- Carries earth potential past the cut end of a 12/20 kV cable's screen and spreads the field there. Impulse: 125 kV.
- Datum: z = 0 at the lower face of the connector's foot, z up along the cable.
- Cable: Ø31.5 over its screen up to the cut at z = 20, Ø30.5 over bare insulation above.
- Connector's foot: conductive, Ø70 outside, with a recess Ø64 from z = 0 to 8. The recess floor must stop on this part, and its wall must earth it.
- An insulating rubber sleeve is moulded round this part later. It is about Ø54 outside and ends at z = 96. No air may remain between them.
- It is pushed on by hand with grease, and may stand in water.
- Make 30,000 a year.

The part must conduct, stretch over the cable and bond to the sleeve, so it is conductive EPDM, moulded in a tool parted square to the axis.

The bore is 29.5 mm on the cable's screen and 27 mm on the bare insulation, so it grips by 2 and 3.5 mm. A 2 mm ramp between them bridges the cut. The cone stays on the insulation for 12 mm past the cut. From there its inner face steps out by 0.9 mm over 1.5 mm, so that the sleeve's edge under it fills in moulding. It then opens at 10° to the axis and bends, with a 25 mm radius, to 30°, up to a horn of Ø46 that ends at z = 51. This lifts the earthed edge away from the cable gradually. The horn's end is rounded to 1.5 mm because the field is high there; this takes 4 mm off the sharp corner, which would lie at z = 55.

The flange is Ø66, 2 mm larger than the recess, so it presses on the conductive wall. It is 8 mm thick and ends flush with the foot, where the fitter can push on it. A 2 mm chamfer leads it in.

CAD program (FreeCAD, mm):

```python
"""Stress cone."""

import math

import FreeCAD as App
import Part
from FreeCAD import Vector

RECESS_D, RECESS = 64, 8  # the foot takes the flange, and earths it
FLANGE_D, FLANGE_LEAD = RECESS_D + 2, 2  # the floor of the foot's recess stops on the flange
SCREEN_BORE, SCREEN_LAP, CUT_RAMP, CORE_BORE, CORE_LAP = 29.5, 20, 2, 27, 12
FLARE_D, FLARE_KNEE, FLARE_TOP = 46, 43, 55  # the top is the sharp corner's; rounded, the horn ends at 51
LIP_T, LIP_L = 0.9, 1.5  # the sleeve ends under the horn in a lip that fills
FLARE_ROOT = SCREEN_LAP + CORE_LAP


def outline(points):
    """A face through (u, v) points; a third number rounds that corner."""
    corners = [Vector(p[0], 0, p[1]) for p in points]
    bends = []
    for i, p in enumerate(points):
        corner = corners[i]
        if len(p) == 2:
            bends.append((corner, corner, corner))
            continue
        radius = p[2]
        back = (corners[i - 1] - corner).normalize()
        ahead = (corners[(i + 1) % len(corners)] - corner).normalize()
        half = back.getAngle(ahead) / 2
        reach = radius / math.tan(half)
        middle = corner + (back + ahead).normalize() * (radius / math.sin(half) - radius)
        bends.append((corner + back * reach, middle, corner + ahead * reach))
    edges = []
    for i, (start, middle, end) in enumerate(bends):
        edges.append(Part.LineSegment(bends[i - 1][2], start).toShape())
        if len(points[i]) == 3:
            edges.append(Part.Arc(start, middle, end).toShape())
    return Part.Face(Part.Wire(edges))


def earthed_zone():
    """The stress cone: a flange, and a horn that curves away from the core beyond the screen's cut."""
    flange, bore, flare = FLANGE_D / 2, CORE_BORE / 2, FLARE_D / 2
    profile = outline([(SCREEN_BORE / 2, 0, 1.5), (flange, 0, 1.5), (flange, RECESS - FLANGE_LEAD),
                       (flange - FLANGE_LEAD, RECESS), (flare, RECESS, 1), (flare, FLARE_TOP, 1.5),
                       (bore + 2.5, FLARE_KNEE, 25), (bore + LIP_T, FLARE_ROOT + LIP_L), (bore, FLARE_ROOT),
                       (bore, SCREEN_LAP), (SCREEN_BORE / 2, SCREEN_LAP - CUT_RAMP)])
    return profile.revolve(Vector(0, 0, 0), Vector(0, 0, 1), 360)


result = earthed_zone()
Part.show(result)
```
